This lid closes the encoder chamber at the back of a servo motor. Datum: the joint face, with the motor axis; sizes run to the rear.

- Rear end bell: 70 mm square at the joint. Its chamber is 64 wide and reaches 32 below the axis and 30.5 above, with a 4.5 mm radius boss round each corner screw. The top wall has screw ribs on its inside.
- Encoder: 36 mm across, ends at 11.8; leads pass beside it.
- Four M4 × 50 cap screws, heads 7 × 4, on an 84 circle at 45°. They must enter threads that begin 31 mm in front of the joint by at least 6 mm.
- A 1.5 mm rubber sheet gasket seals the joint.
- Room: 17 mm behind the joint.
- Dust, and washdown on some machines.
- 10,000 a year.

Nothing here needs a machined fit, so I make it a die casting in A380 that is used as cast: holes cored, then tumbled and painted. The outside leans in by 2° and the inside by 2.5°.

The cover is 17 mm deep with a 2.5 mm end wall, which leaves 2.7 mm behind the encoder. The screw heads sit on open corner steps 12.5 mm from the joint. That gives 50 − 12.5 − 31 = 6.5 mm of thread, and the heads stay below the end face.

If the rubber carried the clamping force, the screws would slacken as it set. A 1.1 mm rim therefore seats metal on metal, and the gasket lies in a 1.2 mm rebate inside it, squeezed by a fifth.

Three ribs end in tabs that reach 2 mm into the chamber with 0.33 mm of play at the joint and place the cover for its screws. They stand left, right and below; the top is left free for the end bell's screw ribs, so upward only the screws stop the cover, with 0.25 mm of play in their 4.5 mm holes.

CAD program (CadQuery, mm):

```python
"""Encoder cover."""

from math import cos, radians, sin, tan
import cadquery as cq

FRAME = 70
FRAME_R = 7
LENGTH = 140
CAST_FILLET = 0.8
DRAFT_IN = 2
DRAFT_HUB = 3.5
M4_CLEAR = 4.5
FLANGE_T = 9
HOUSING_L = 83
TIE_PCD = 84
BELL_Y = FLANGE_T + HOUSING_L
BELL_L = 31
WALL = 3
TOP_WALL = 4.5
COVER_Y = BELL_Y + BELL_L
COVER_L, COVER_END_T, COVER_EDGE_R = LENGTH - COVER_Y, 2.5, 2
REBATE_DEPTH = 1.2
REBATE_LAND = 1.1
HEAD_ROOM_R, HEAD_ROOM_DEPTH, COVER_BOSS_R = 3.9, 4.5, 5.7
TAB_W, TAB_T, TAB_H, TAB_PLAY = 6, 1.6, 2, 0.25


def polar(r, angle):
    return r * cos(radians(angle)), r * sin(radians(angle))


def lean(height, angle):
    """What a face gains or loses over a height at a draft angle."""
    return height * tan(radians(angle))


def four(pcd, angle):
    return [polar(pcd / 2, angle + 90 * k) for k in range(4)]


TIE_SCREWS = four(TIE_PCD, 45)


def rounded_rect(width, height, radius):
    return cq.Sketch().rect(width, height).vertices().fillet(radius).reset()


def frame_outline(inset=0, corner=FRAME_R):
    """The motor's rounded square, drawn in by inset."""
    return rounded_rect(FRAME - 2 * inset, FRAME - 2 * inset, corner - inset)


def chamber_outline(boss):
    """The encoder chamber at the cover's joint, with a boss in each corner."""
    return (
        cq.Sketch()
        .push([(0, (WALL - TOP_WALL) / 2)])
        .rect(FRAME - 2 * WALL, FRAME - WALL - TOP_WALL)
        .reset()
        .parray(TIE_PCD / 2, 45, 360, 4)
        .circle(boss, mode="s")
        .reset()
        .clean()
        .vertices()
        .fillet(2.5)
        .reset()
    )


floor, head_seat = COVER_L - COVER_END_T, COVER_L - HEAD_ROOM_DEPTH
inside = FRAME / 2 - WALL

cover = (
    cq.Workplane("XY")
    .placeSketch(frame_outline())
    .extrude(COVER_L, taper=DRAFT_IN)
    .faces(">Z")
    .edges()
    .fillet(COVER_EDGE_R)
)
chamber = (
    cq.Workplane("XY")
    .placeSketch(chamber_outline(COVER_BOSS_R))
    .extrude(floor, taper=2.5)
    .faces(">Z")
    .edges()
    .fillet(CAST_FILLET)
)
cover = cover.cut(chamber)

# the gasket's rebate: the rim seats metal on metal
rebate = cq.Workplane("XY").placeSketch(frame_outline(REBATE_LAND)).extrude(REBATE_DEPTH, taper=5)
cover = cover.cut(rebate)

# three ribs end in tabs that place the cover in the end bell
rib = (
    cq.Workplane("YX", origin=(inside - 1, 0, floor))
    .placeSketch(rounded_rect(TAB_W + 1.5, 3.2, 1.2))
    .extrude(floor - REBATE_DEPTH, taper=2.5)
)
tab = (
    cq.Workplane("YX", origin=(inside - TAB_PLAY - TAB_T / 2, 0, REBATE_DEPTH))
    .placeSketch(rounded_rect(TAB_W, TAB_T, 0.6))
    .extrude(REBATE_DEPTH + TAB_H, taper=4)
)
for angle in (180, 270, 360):
    cover = cover.union(rib.rotate((0, 0, 0), (0, 0, 1), angle))
    cover = cover.union(tab.rotate((0, 0, 0), (0, 0, 1), angle))

# room for the tie screws' heads
head_room = (
    cq.Workplane("XY", origin=(TIE_SCREWS[0][0] + HEAD_ROOM_R, TIE_SCREWS[0][1] + HEAD_ROOM_R, head_seat))
    .placeSketch(rounded_rect(4 * HEAD_ROOM_R, 4 * HEAD_ROOM_R, HEAD_ROOM_R))
    .extrude(HEAD_ROOM_DEPTH, taper=-DRAFT_HUB)
)
for k in range(4):
    cover = cover.cut(head_room.rotate((0, 0, 0), (0, 0, 1), 90 * k))

screw_holes = (
    cq.Workplane("XY")
    .pushPoints(TIE_SCREWS)
    .circle(M4_CLEAR / 2 + lean(head_seat, DRAFT_IN))
    .extrude(head_seat, taper=DRAFT_IN)
)
cover = cover.cut(screw_holes)

result = cover
```
